- Holds a panel door shut: a spring bolt on the door rises behind it.
- Datum: the barrier wall it is fixed to, the door's front face, and the tip of the bolt at rest.
- Wall: upright 1.5 mm steel, flat from 6 to 35 mm behind the door's face.
- Bolt: nose 10 mm wide, centred 14.8 mm from the wall; its catching face is 15.7 mm behind the door's face. It draws down 7.2 mm.
- The nose has a ramp at its rear, so that pushing the door shut drives the bolt down. The ramp's low end is 6.5 mm below the tip.
- The latch body's top is 6.5 mm below the tip.
- Breaker handles start 29 mm from the wall.
- Pull on the door: 100 N, all on one bolt.
- The door and the barrier get about 0.08 mm of powder per face.
- 6,000 a year.

A plain angle does this: one leg on the wall, the other across the bolt's path. At 6,000 a year it comes off a progressive die in 2.5 mm DC01.

The lower edge sits 5 mm below the bolt's tip. Drawing the bolt 7.2 mm then clears it by 2.2 mm, and the ramp still starts 1.5 mm under the edge when the door is pushed shut. The catching leg stands 0.5 mm in front of the bolt, and paint takes about 0.3 of that.

It reaches 24 mm from the wall, 4 mm past the nose and 5 mm short of the breaker handles. The bolt bears at the bottom corner, so I count only 18 mm of the 40 mm height as working. 100 N at 13.6 mm on 18.8 mm³ gives 72 MPa, against a yield of about 200.

The wall leg is 22 mm deep and 40 tall, room for two spot welds. The free corners are rounded to 2 mm because hands pass them.

The part in build123d (millimetres):

```python
"""Keeper. x runs from the barrier wall toward the breakers, y rearward and z up.
y = 0 is the front of the catching leg, 12.7 mm behind the door's front face;
z = 0 is the middle of the height, 15 mm above the tip of the bolt at rest."""

from math import atan2, degrees, hypot
from build123d import *

CORNER_R = 2  # on the corners that a hand meets
BEND_R = 2  # inside every bend
KEEPER_T = 2.5
KEEPER_W = 40
KEEPER_BASE = 22
KEEPER_REACH = 24
KEEPER_PATH = [(KEEPER_T / 2, KEEPER_BASE), (KEEPER_T / 2, KEEPER_T / 2), (KEEPER_REACH, KEEPER_T / 2)]


def span(size, middle=0):
    return middle - size / 2, middle + size / 2


def bent_section(path, thickness, curl=0):
    """A sheet bent along a path; its end may curl round the origin."""
    with BuildSketch() as section:
        with BuildLine():
            if len(path) > 2:
                FilletPolyline(path, radius=BEND_R + thickness / 2)
            else:
                Line(path)
            if curl:
                x, y = path[-1]
                CenterArc((0, 0), hypot(x, y), degrees(atan2(y, x)), curl)
        trace(line_width=thickness)
    return section.sketch


path = KEEPER_PATH
thickness = KEEPER_T
length = KEEPER_W

with BuildPart() as strip:
    extrude(bent_section(path, thickness), length / 2, both=True)
    fillet([strip.edges().sort_by_distance((*path[-1], z))[0] for z in span(length)], CORNER_R)

result = strip.part
```
